A load cell 16.5 mm wide, 6.7 thick and 19 long hangs in the line of a cord in front of the thigh, and needs a cover that keeps knocks and cloth off it without taking any of the cord's 150 N. Measured from the cell's lower end, a 7 mm shank rises from its upper end at 19 mm to a head 11 mm across at 28.2 mm, and the cell's 1.2 mm wire leaves on the thigh side at 8 mm. The elastic cuff of a cloth sleeve, about 14 mm across inside when stretched, has to hold on just below that head; the unit swings with every step, and 40 covers are needed a year.

If the cover touched both ends of the cell, it would carry part of the pull and spoil the reading. So it bears only on the cord's end. The pocket is 17.3 by 7.5 mm, 0.4 mm clear of the cell all round, and open below.

It needs no screw. The shank passes through a 7.4 mm hole, and the head traps the cover with 0.2 mm of play. Above the box, a neck 11.5 mm across widens into part of a ball 15 mm across, and the cuff closes under it. The program's 10 mm cylinder shows for only 0.2 mm between box and ball, a slit that may sinter shut without harm.

PA12 sintered in powder suits this hollow shape with its undercut neck. The walls are about 1.6 mm. On the thigh side a 3 mm slot, open at the bottom, lets the cover slide on over the wire. On the outer side a pointed shield reaches 2.5 mm past the cell's lower end.

CAD program (CadQuery, mm):

```python
"""Load cell cover."""

import cadquery as cq

PRINT_GAP = 0.2
CELL_W = 16.5
CELL_L = 19
CELL_T = 6.7
BALL_R, BALL_AT, COVER_T, COVER_TOP, SHIELD_TIP = 7.5, 5, 1.5, 9, 2.5
EYE_D = 7
BOTTOM = (True, True, False)

CELL_WIRE_AT = 8

half, front = CELL_W / 2 + 2, CELL_T / 2 + 2

# captive under the shank's head; it touches only the cord's end of the cell
cover = (
    cq.Workplane("XY", origin=(0, 0, 2))
    .rect(2 * half, 2 * front)
    .extrude(CELL_L + COVER_T - 2)
    .edges("|Z")
    .fillet(2)
    .faces(">Z")
    .edges()
    .chamfer(1)
)
shield = (
    cq.Workplane("XZ", origin=(0, -front, 0))
    .polyline([(0, -SHIELD_TIP), (half - 2, 1), (half - 2, 2), (2 - half, 2), (2 - half, 1)])
    .close()
    .extrude(-COVER_T)
)
neck = cq.Workplane("XY", origin=(0, 0, CELL_L + COVER_T)).circle(EYE_D / 2 + 1.5).extrude(BALL_AT)
ball = (
    cq.Workplane("XY", origin=(0, 0, CELL_L + COVER_T + BALL_AT))
    .sphere(BALL_R, angle1=-40)  # the sleeve's cuff grips it
)
above = cq.Workplane("XY", origin=(0, 0, CELL_L + COVER_TOP)).box(
    4 * BALL_R, 4 * BALL_R, 2 * BALL_R, centered=BOTTOM
)
cell = cq.Workplane("XY").box(CELL_W + 0.8, CELL_T + 0.8, CELL_L, centered=BOTTOM)
eye = cq.Workplane("XY").circle(EYE_D / 2 + PRINT_GAP).extrude(CELL_L + COVER_TOP + 1)
wire_slot = cq.Workplane("XZ").slot2D(2 * CELL_WIRE_AT + 3, 3, 90).extrude(-CELL_T)

result = (
    cover.union(shield)
    .union(neck)
    .union(ball)
    .cut(above)
    .cut(cell)
    .cut(eye)
    .cut(wire_slot)
)
```
